This link joins the shoulder and elbow of a small SCARA robot. Datum: shoulder axis, at the link's underside.

- The shoulder hub enters from below. The elbow hub enters from above, 111 mm away, its joint face at z = 24.
- Each hub ends in a Ø25 spigot standing 3.8 mm past the joint face, with six M3 threads 7 mm deep and a 3 mm dowel, all on Ø18. The dowel lies midway between two threads and stands 4 mm out of the spigot. The hub's screws must also press a Ø30 seal ring against the joint face.
- Shoulder stop: a Ø7 × 16 spacer on an M4 screw, 38.5 mm from the shoulder towards the elbow, reaching 8 mm below the underside.
- Elbow stop: an M4 screw head on top, 37 mm from the elbow towards the shoulder.
- A thin trim strip, cut to suit, wraps each end.

Loads: 190 N upward, 220 mm from the shoulder, and 8.3 N m about either axis. Indoors. We need 400 a year.

The link must be stiff and light, with two parallel joint faces, so I mill it from 6061-T6 flat bar, underside first. The plan is a slot shape 47 mm wide, which leaves 11 mm beside each Ø25 recess.

The recesses are 4 mm deep against 3.8 mm of spigot. The hub never bottoms, so its screws clamp the seal ring. They enter from the opposite face through Ø6 counterbores 14 mm deep; 6 mm of metal stays under the heads, and M3 × 12 screws reach nearly 6 mm into the hub. A shallow seat over each screw group takes a cover disc.

A pocket of 40 × 35 × 11 mm underneath saves about 40 g. At its shoulder end the moment is 190 N × 174 mm = 33 N m, and the stress about 20 MPa.

The shoulder stop's spacer sits 8 mm deep in the arm, so it takes the bending instead of its screw. Small M2 threads at mid-height hold the trim.

The model, in CadQuery:

```python
"""First arm."""

import cadquery as cq

SLIP = 0.03  # added to a dowel's hole, so that the dowel slips in
LEAD_IN = 0.3  # chamfer on bores, spigots and shaft ends
PITCH = {2: 0.4, 2.5: 0.45, 3: 0.5, 4: 0.7, 5: 0.8, 6: 0.75, 8: 0.5}
CLEAR = {2: 2.4, 2.5: 2.9, 3: 3.4, 4: 4.5, 5: 5.5}
DOWEL_D = 3
DOWEL_DEPTH = 5.5

LINK_1 = 111
ARM_H = 24
ARM_W = 47
ARM_EDGE = 2
BEARING_BORE = 25
HUB_RECESS = 4
HUB_CIRCLE = 18
LID_D, LID_T, LID_PLAY = 38, 1, 0.4
POCKET_X, POCKET_L, POCKET_W, POCKET_DEPTH, POCKET_R = -66, 40, 35, 11, 6
J1_STOP_R = 38.5
STOP_SINK = 8  # the spacer stands this deep in the arm, and takes the bending off its screw
J2_STOP_R = 37
STOP_CORE = 7
J1_BAND_SCREW, J2_BAND_SCREW = 5.5, 1.5  # from each axis toward the arm's middle
ARM_SINK = (6, 14)


def from_above(x, z):
    return cq.Workplane("XY", origin=(x, 0, z))


def from_below(x, z):
    return cq.Workplane(cq.Plane((x, 0, z), (1, 0, 0), (0, 0, -1)))


def tapped(body, plane, points, d, depth):
    """Cuts threads at their major diameter, over their core holes."""
    core = d - PITCH[d]
    return body.copyWorkplane(plane).pushPoints(points).cboreHole(core, d, depth, depth + 3 * PITCH[d])


pocket = (
    cq.Workplane("XY", origin=(POCKET_X, 0, 0))
    .rect(POCKET_L, POCKET_W)
    .extrude(POCKET_DEPTH)
    .edges("|Z")
    .fillet(POCKET_R)
)

# bearing recess, with a lead-in at its open end
r = BEARING_BORE / 2
recess = (
    cq.Workplane("XZ")
    .polyline([(0, 0), (r + LEAD_IN, 0), (r, LEAD_IN), (r, HUB_RECESS), (0, HUB_RECESS)])
    .close()
    .revolve(360, (0, 0), (0, 1))
)

arm = (
    cq.Workplane("XY", origin=(-LINK_1 / 2, 0, 0))
    .slot2D(LINK_1 + ARM_W, ARM_W)
    .extrude(ARM_H)
    .faces("|Z")
    .edges()
    .fillet(ARM_EDGE)
    .cut(pocket)
    .cut(recess)
    .cut(recess.rotate((0, 0, 0), (1, 0, 0), 180).translate((-LINK_1, 0, ARM_H)))
)

# lid seats and hub screws
for plane in (from_above(0, ARM_H), from_below(-LINK_1, 0)):
    arm = arm.copyWorkplane(plane).pushPoints([(0, 0)]).hole(LID_D + LID_PLAY, LID_T)
    arm = (
        arm.copyWorkplane(plane)
        .polarArray(HUB_CIRCLE / 2, 30, 360, 6)
        .cboreHole(CLEAR[3], *ARM_SINK, ARM_H - HUB_RECESS)
    )

# hub dowels
for plane in (from_below(0, HUB_RECESS), from_above(-LINK_1, ARM_H - HUB_RECESS)):
    arm = arm.copyWorkplane(plane).pushPoints([(HUB_CIRCLE / 2, 0)]).hole(DOWEL_D + SLIP, DOWEL_DEPTH)

# lid screws
for plane in (from_above(0, ARM_H - LID_T), from_below(-LINK_1, LID_T)):
    arm = tapped(arm, plane, [(0, 0)], 3, 6)

# stop screws
arm = tapped(arm, from_below(-J1_STOP_R, 0), [(0, 0)], 4, STOP_SINK + 9.5)
arm = arm.copyWorkplane(from_below(-J1_STOP_R, 0)).pushPoints([(0, 0)]).hole(STOP_CORE, STOP_SINK)
arm = arm.copyWorkplane(from_above(J2_STOP_R - LINK_1, ARM_H)).pushPoints([(0, 0)]).hole(4, ARM_H - POCKET_DEPTH)

# band screws
for s in (-1, 1):
    side = cq.Workplane(cq.Plane((0, s * ARM_W / 2, ARM_H / 2), (1, 0, 0), (0, s, 0)))
    arm = tapped(arm, side, [(-J1_BAND_SCREW, 0), (J2_BAND_SCREW - LINK_1, 0)], 2, 4.5)

result = arm
```
